The closing magnet of a circuit breaker stands on two pillars. Its height decides how far it carries a latch hook past its catching point, and this is set on each breaker with packing under the magnet's feet.

- Overrun wanted at the hook: 3 to 4 mm. Near the end of the stroke, 1 mm of magnet height moves the hook about 3.6 mm.
- Nominal packing is 1 mm a foot.
- Each pillar's top is 12 wide and 36 long; the foot covers the front 34 mm.
- Two M5 bolts a foot, 8 and 27 mm from the front edge.
- The magnet pulls with up to 1.4 kN, in blows, and the packing must not settle.
- Eight pieces a breaker, 32,000 a year.

The window for the overrun is 1 mm wide. A step of 0.25 mm in height moves the hook 0.25 × 3.6 = 0.9 mm, so some number of equal shims always lands inside it. Four of them make the nominal 1 mm, and one can be added or taken away without a choice of thicknesses.

Hard brass strip comes rolled to close thickness, doesn't rust between the faces and won't creep under the bolts as a plastic or fibre packing would. At 32,000 a year it is blanked in one die.

The outline, 12 × 34 mm, covers the whole seat under the foot, which keeps the pressure low and the foot level. Corners are rounded by 1 mm. The two 5.5 mm holes clear the M5 bolts and hold the shim in place, so it can't work its way out.

The part in FreeCAD (millimetres):

```python
"""Saddle shim."""

import FreeCAD as App
import Part
from FreeCAD import Vector

CLEAR = {2.5: 2.9, 3: 3.4, 4: 4.5, 5: 5.5, 6: 6.6, 8: 9}
PLATE_T, PLATE_GAP = 3, 36
REAR_FACE = -PLATE_T
FRONT_BACK = REAR_FACE - PLATE_GAP
SADDLE_BOLT_YS = (-31, -12)
SADDLE_SHIM_T = 0.25
TOP_PILLAR_W = 12
SADDLE_DEPTH = 34


def make_saddle_shim():
    """As many lie under each of the magnet's feet as let it carry the hook 3 to 4 mm past its catching point, and no more: the springs then give the hook a blow of 0.6 J.

    The front edge lies at y = -39, and y counts toward the back.
    """
    shim = Part.makeBox(TOP_PILLAR_W, SADDLE_DEPTH, SADDLE_SHIM_T, Vector(-TOP_PILLAR_W / 2, FRONT_BACK, 0))
    corners = [e for e in shim.Edges if abs(e.CenterOfMass.z - SADDLE_SHIM_T / 2) < 1e-6]
    shim = shim.makeFillet(1, corners)
    holes = [Part.makeCylinder(CLEAR[5] / 2, SADDLE_SHIM_T + 2, Vector(0, y, -1)) for y in SADDLE_BOLT_YS]
    return shim.cut(holes)


result = make_saddle_shim()
Part.show(result)
```
